In a hollow robot joint, a fast motor shaft surrounds a slow cable tube. At the rear, one small part on the shaft's end must steady the tube and carry the motor's magnetic encoder ring.

Distances run rearward from the rear face of the brake's hub, against which the part stands:

- Stainless shaft, 16.98 mm outside, ends at 3.5.
- Tube bearing, 12 × 18 × 4 mm, from 4 to 8.
- Encoder ring, 27 mm outside with a 21 mm bore, from 7.1 to 9.1. A 0.8 mm web at its rear seats on the part's end.
- The brake's body leaves a 24 mm hole around the part up to 6.5.
- Speed: up to 5,000 rpm. The load is only the bearing's drag.
- The ring must run true to the shaft, and its field must not be disturbed.
- 700 a year, 14 in each robot.

Three things must share one axis: shaft, tube bearing and encoder ring. So the part is turned from bar, with all three seats cut in one chucking.

The bore steps from 17.02 mm for the shaft to 18.02 mm for the bearing. The step is 4 mm from the front face and stops the bearing's outer ring; the shaft ends 0.5 mm short of it. Outside, 20.98 mm slips into the encoder ring and leaves 1.5 mm to the brake all round. The wall over the bearing is then about 1.5 mm, enough for a part that carries almost no load. The length of 8.3 mm puts the ring's web at its place.

303 turns easily, expands like the stainless shaft, and is nearly non-magnetic, so it leaves the ring's field alone. The seats have 0.02 to 0.04 mm of play for retaining compound. A press fit would distort so thin a wall and the bearing with it.

CAD program (FreeCAD, mm):

```python
"""Encoder hub. On the end of the rotor shaft, inside the brake. It holds the cable tube's rear bearing, and carries the motor's ring. Rearward is -z; the front face, which stands against the brake's hub, lies at z = -7.5."""

import FreeCAD as App
import Part
from FreeCAD import Vector

bearing_bore = 17
brake_l = 14
hub_z = -2.5
hub_l = 5
tube_bearing_d = 18
tube_bearing_z = -11.5
code_hub_d = 21
code_web = 0.8
spacer_l = 4
code_gap = 1.4
fit = 0.02

code_z = code_gap - spacer_l - brake_l  # the face of the motor's ring

high, low = hub_z - hub_l, code_z + code_web
hub = Part.makeCylinder((code_hub_d - fit) / 2, high - low, Vector(0, 0, low))
hub = hub.cut(Part.makeCylinder((bearing_bore + fit) / 2, high - low, Vector(0, 0, low)))
hub = hub.cut(Part.makeCylinder((tube_bearing_d + fit) / 2, tube_bearing_z - low, Vector(0, 0, low)))
hub = hub.makeChamfer(0.2, [e for e in hub.Edges if abs(e.CenterOfMass.z - low) < 1e-4])

result = hub
Part.show(result)
```
